A pull of 150 N or a twist on the cable must go into the plug's body and not into the crimp. Design the piece that grips the jacket, which may be anything from 6 to 8.5 mm thick.

Datum: the end face of the plug's neck, distances downward. The neck has a 10.5 mm bore and six face teeth, 1 mm high, within a 13.2 mm circle; each is 2.6 mm wide at the root and 1 mm at the tip. An O-ring on a 13.6 mm seat lies just above the face and needs a backing. The 6 mm crimp barrel ends at 15 mm. Round everything is a nut of about 15.7 mm bore. It closes in a 45 degree cone to 11.8 mm at 20.1 mm, and pushes upward as it is tightened. Beyond lies a rubber seal with its rim at 20.9 mm, to be pressed lightly. V-0, 200,000 a year.

The grip has to follow 2.5 mm of jacket range, so this is a collet with eight fingers, moulded in unfilled PA6 V0, which bends further than a glass-filled grade.

The jaws are moulded closed at 5.5 mm, so even a 6 mm jacket is gripped. An 8.5 mm jacket opens them 1.5 mm a side. The fingers are 16 mm long to allow it: taken as flat strips 1.1 mm thick, they strain about 1.3%. Their 45 degree backs meet the nut's cone, which drives the jaws into the jacket.

The tube above surrounds the crimp, so the grip costs little extra length. A flange, 15 mm across and 2.2 mm thick, backs the O-ring. Notches in its face fit the neck's six teeth with 0.2 mm of play and carry the twist.

With the nut fully home, the fingers' tips press 0.3 mm into the seal's rim and hold it in place. That is so only on the thinnest jackets: jaws held open beyond 6.1 mm stop the nut more than 0.3 mm short, and on an 8.5 mm jacket the tips stand about 1 mm clear of the rim. The seal is then held only by its own tight fit, 12.2 mm in the nut's 11.8 mm pocket. So the light press that the brief asks for is missed on most of the range. The seal needs a keeper of its own: a toothed stainless ring, 0.5 mm thick with a 9 mm hole, pushed into the pocket until it presses the rim by 0.3 mm. The fingers must then end 0.5 mm higher, with their mouth still 8.8 mm wide.

The model, in CadQuery:

```python
"""Cable clamp. Collet that stands keyed on the neck, backs the O-ring and covers the crimp. Origin: the fingers' tips"""

from math import radians, tan
import cadquery as cq

DRAFT, GUIDE_DRAFT = 0.7, 0.5
SLOPE = tan(radians(DRAFT))
THREAD_L = 7
LAND_L = 1.7
GROOVE_W = 2.1
DOGS, DOG_D, DOG_H, DOG_ROOT, DOG_TIP, DOG_PLAY = 6, 13.2, 1, 2.6, 1, 0.2
NECK_L = THREAD_L + LAND_L + GROOVE_W
NUT_L = 37.6
POCKET_FLOOR = 1.3
BUSH_L = 4.6
BUSH_SQUEEZE = 0.3
FINGERS, FINGER_L, FINGER_SLOT, FINGER_D, TIP_D, FINGER_DRAFT = 8, 16, 1, 12.5, 9.6, 2.2  # long, so that they spring open by hand
JAW_D, JAW_MOUTH, JAW_LEAD, JAW_LAND, JAW_DRAFT, JAW_H = 5.5, 8.8, 1.8, 0.9, 5, 3.7  # the nut's cone bears just below the land
CLAMP_BORE, FLANGE_D, FLANGE_T = 10.8, 15, 2.2
HEAD_Z = NUT_L
CLAMP_Z = POCKET_FLOOR + BUSH_L - BUSH_SQUEEZE
CLAMP_L = HEAD_Z - NECK_L - CLAMP_Z


def dogs(z, play=0):
    """Ring of face teeth that hang from the height z; their flanks find the notches as the nut turns"""
    root, tip, high = DOG_ROOT / 2 + play, DOG_TIP / 2, DOG_H + play
    bar = (
        cq.Workplane("XZ")
        .polyline([(-root, z), (-tip, z - high), (tip, z - high), (root, z)])
        .close()
        .extrude(DOG_D, both=True)
    )
    teeth = bar
    for k in range(1, DOGS // 2):
        teeth = teeth.union(bar.rotate((0, 0, 0), (0, 0, 1), k * 360 / DOGS))
    return teeth.intersect(cq.Workplane("XY", origin=(0, 0, z)).circle(DOG_D / 2 + play).extrude(-high))


def clamp_bore():
    """Room inside the clamp's tube and jaws"""
    root = CLAMP_BORE / 2 - (CLAMP_L - FINGER_L) * SLOPE
    return (
        cq.Workplane("XZ")
        .polyline([
            (0, 0),
            (JAW_MOUTH / 2, 0),
            (JAW_D / 2, JAW_LEAD),
            (JAW_D / 2 + JAW_LAND * tan(radians(JAW_DRAFT)), JAW_LEAD + JAW_LAND),
            (root - (FINGER_L - JAW_H) * tan(radians(FINGER_DRAFT)), JAW_H),
            (root, FINGER_L),
            (CLAMP_BORE / 2, CLAMP_L),
            (0, CLAMP_L),
        ])
        .close()
        .revolve(360, (0, 0, 0), (0, 1, 0))
    )


r, tip, under = FINGER_D / 2, TIP_D / 2, CLAMP_L - FLANGE_T
clamp = (
    cq.Workplane("XZ")
    .polyline([
        (0, 0),
        (tip, 0),
        (r, r - tip),
        (r + under * SLOPE, under),
        (FLANGE_D / 2, under),
        (FLANGE_D / 2, CLAMP_L),
        (0, CLAMP_L),
    ])
    .close()
    .revolve(360, (0, 0, 0), (0, 1, 0))
    .cut(clamp_bore())
    .cut(dogs(CLAMP_L, DOG_PLAY))
)

slot = cq.Workplane("XY").rect(2 * FLANGE_D, FINGER_SLOT).extrude(FINGER_L, taper=GUIDE_DRAFT)
for k in range(FINGERS // 2):
    clamp = clamp.cut(slot.rotate((0, 0, 0), (0, 0, 1), k * 360 / FINGERS))

result = clamp
```
